Background: a tapered box column carries a robot's boom on its front and turns on a gearhead below its foot. We need the sloping back of that box. Heights are from the foot plate's top face.

- Side walls stand 576 apart inside. The back leans forward by 245 over its 3,830 height.
- The slewing motor inside is 130 square and 225 tall. Its flange is 37 up, and its pinion reaches 60 below the flange. It must come out through this wall.
- 16 screws on a 412 circle in the foot must be reached from the same side.
- The lowest diaphragm is 750 up.
- The door is 480 × 640, with four M6 screws on 458 × 618.
- The boom bends the column with up to 30 kN·m in a sudden stop. The box is 730 deep at the foot.
- Quantity: 20 a year.

The wall closes the box and has to let a motor out near the foot, where bending is highest. I use 12 mm S355, laser-cut, with the door's threads tapped in a jig.

It is a plain rectangle, 576 mm wide and 3,837 mm long, which is the sloping length. The ends are cut square; starting 0.8 mm above the foot keeps the leaning corner from fouling it.

The window is 436 × 596 mm with 20 mm corners, so the door laps 22 mm all round. Its sill is 72 mm up: the motor is lifted about 100 mm until its pinion clears, then drawn straight out. The door ends 690 mm up the plate, below the diaphragm.

Beside the window, 70 mm of plate remains on each side. With the boom in front this wall is in tension, 30×10⁶ / 730 = 41 kN, or 41,000 / (2 × 70 × 12) = 24 MPa.

The part in build123d (millimetres):

```python
"""Back wall, drawn lying flat: Y runs up the slope from its lower edge, 0.8 above the foot plate, and Z from the outer face into the column. The heights among the constants are from the floor, 350 below the foot plate's top face."""

import math
from build123d import *

UP = (0, 0, 1)
HERE = Location()
FLIP = Rot(180, 0, 0)
CUT = Mode.SUBTRACT
SKIM = 2  # milled off the seats of a frame, after welding and vibratory stress relief


def corners(wide, high, centre=(0, 0)):
    return [(centre[0] + a * wide / 2, centre[1] + b * high / 2) for a, b in ((-1, -1), (1, -1), (1, 1), (-1, 1))]


def on(points, z, *frames, under=False):
    """Places of holes or screws on the face at z of each frame; under: on a face that looks down."""
    return [f * Pos(x, y, z) * (FLIP if under else HERE) for f in frames or [HERE] for x, y in points]


def raised(places, by, frame=HERE):
    return [frame * p * Pos(0, 0, by) for p in places]


BLOCK_H = 60
BEAM_TOP = 225
SEAT_T = 12
RAIL_Z = BEAM_TOP + SEAT_T
DECK_Z = RAIL_Z + BLOCK_H - SKIM
DECK_T = 25
DECK_TOP = DECK_Z + DECK_T
SLEW_SEAT = DECK_TOP + 7
FOOT_Z = SLEW_SEAT - SKIM
FOOT_T = 25
COL_W = 600
COL_BACK = (380, 135)
COL_Z = (FOOT_Z + FOOT_T, 4180)
WALL = 12
COL_IN = COL_W - 2 * WALL
COL_H = COL_Z[1] - COL_Z[0]
LEAN = math.atan2(COL_BACK[0] - COL_BACK[1], COL_H)
DOOR_AT, DOOR_SIZE = (0, 370), (480, 640)
COVER_LAP = 22


def block(x0, x1, y0, y1, z0, z1, mode=Mode.ADD, places=(HERE,)):
    with Locations(*[p * Pos(x0, y0, z0) for p in places]):
        Box(x1 - x0, y1 - y0, z1 - z0, align=Align.MIN, mode=mode)


def rod(d, z0, z1, mode=Mode.ADD, places=(HERE,)):
    with Locations(*raised(places, (z0 + z1) / 2)):
        Cylinder(d / 2, abs(z1 - z0), mode=mode)


def prism(outline, z0, z1, radius=0, mode=Mode.ADD):
    with BuildSketch(Plane.XY.offset(z0)) as sketch:
        Polygon(*outline, align=None)
        if radius:
            fillet(sketch.vertices(), radius)
    extrude(sketch.sketch, z1 - z0, dir=UP, mode=mode)


def drill(places, d, depth):
    rod(d, -depth, 0, CUT, places)


def cover_bolts(size, centre=(0, 0)):
    return corners(size[0] - COVER_LAP, size[1] - COVER_LAP, centre)


def opening(size, centre, t):
    """The window and the tapped holes under a cover of that size."""
    prism(corners(size[0] - 2 * COVER_LAP, size[1] - 2 * COVER_LAP, centre), 0, t, 20, CUT)
    drill(on(cover_bolts(size, centre), t), 6, t)


with BuildPart() as p:
    block(-COL_IN / 2, COL_IN / 2, 0, (COL_H - 0.8) / math.cos(LEAN), 0, WALL)
    opening(DOOR_SIZE, DOOR_AT, WALL)

result = p.part
```
